Near the elbow of a robot's forearm, two side plates 5 mm thick must be held parallel, 46 mm apart, with little room between them. Each plate has a 4.5 mm hole for an M4 screw on a common axis, and the screws may pull with up to 4 kN. An actuator's eye, 26 mm in diameter, sits on a pin 27 mm in front of that axis and 4 mm above it; six pieces are needed a year.

A plain round spacer is enough, turned from 7075 bar so that both end faces come out square and 46 mm apart. I make it 12 mm thick. The eye's centre is 27.3 mm away, so 27.3 − 13 − 6 leaves about 8 mm between them.

Both ends are tapped M4, 9 mm deep. That takes a 12 mm screw through the 5 mm plate with 7 mm of thread engaged, and leaves solid metal between the two holes. Round the thread the section is about 100 mm², so 4 kN presses it with 40 MPa. The ends have 0.5 mm chamfers.

The model, in CadQuery:

```python
"""Forearm standoff."""

import cadquery as cq

PITCH = {2: 0.4, 2.5: 0.45, 3: 0.5, 4: 0.7, 5: 0.8, 6: 1, 8: 1.25, 10: 1.5, 12: 1.75}  # ISO metric coarse
LEAD_IN = 0.5
FOREARM_GAP = 46
FOREARM_STANDOFF_D = 12


def tapped(part, face, size, depth):
    """Cuts a tapped hole in the middle of the face, with its drilled hole three pitches deeper."""
    part = part.faces(face).workplane().hole(round(size - PITCH[size], 2), depth + 3 * PITCH[size])
    return part.faces(face).workplane().hole(size, depth)


standoff = (
    cq.Workplane("XY")
    .circle(FOREARM_STANDOFF_D / 2)
    .extrude(FOREARM_GAP)
    .faces("<Z or >Z")
    .edges()
    .chamfer(LEAD_IN)
)
for face in ("<Z", ">Z"):
    standoff = tapped(standoff, face, 4, 9)

result = standoff
```
